Two steel links, 180 mm between pivots, 30 mm wide and 8 mm thick, carry the polishing head of a floor robot, one on each side, and they must rise and fall together or the head leans. This part joins them. Their inner faces are 284 mm apart, and the joint lies on the links' centre lines, 45 mm from their frame pivots. An actuator comes within 19 mm of that line as the head moves. In the worst case the pad rests on one edge, which pushes the end of one link up with 300 N and the other down with as much. The two ends should then differ by no more than 2 mm. Water and polishing slurry splash here. We build 120 robots a year.

The load is almost pure twist: 300 N at 180 mm makes 54 N m between the links. A closed round tube resists that best for its weight, so I saw a 284 mm length of 25 × 2.5 mm S235 tube and weld its square ends to the links' inner faces.

Its polar moment is 22,600 mm⁴. The shear stress is 54,000 × 12.5 / 22,600 = 30 MPa, so stiffness decides the size. The tube twists 0.0085 rad, which is 1.5 mm at the link ends. A solid 12 mm bar would let them part by about 17 mm.

The 25 mm diameter leaves 2.5 mm of link on each side for the weld, and over 6 mm to the actuator. Powder coating after welding protects it from the splash. It needs no holes or machining.

The model, in build123d:

```python
"""Tie tube. It makes the two links rise together."""

from build123d import *

Z = Vector(0, 0, 1)
UP = (Align.CENTER, Align.CENTER, Align.MIN)
LINK_X = 142
TIE_D = 25
TIE_WALL = 2.5


def facing(point, way):
    return Location(Plane(tuple(point), z_dir=tuple(way)))


def drill(points, d, way=-Z, depth=None):
    """Holes from the points along way, or right through both ways."""
    with Locations(*[facing(p, way) for p in points]):
        Cylinder(d / 2, depth or 1400, align=UP if depth else Align.CENTER, mode=Mode.SUBTRACT)


def rod(d, z0, z1, mode=Mode.ADD, at=(0, 0)):
    with Locations((*at, z0)):
        Cylinder(d / 2, z1 - z0, align=UP, mode=mode)


with BuildPart() as tube:
    rod(TIE_D, -LINK_X, LINK_X)
    drill([(0, 0, 0)], TIE_D - 2 * TIE_WALL)

result = tube.part
```
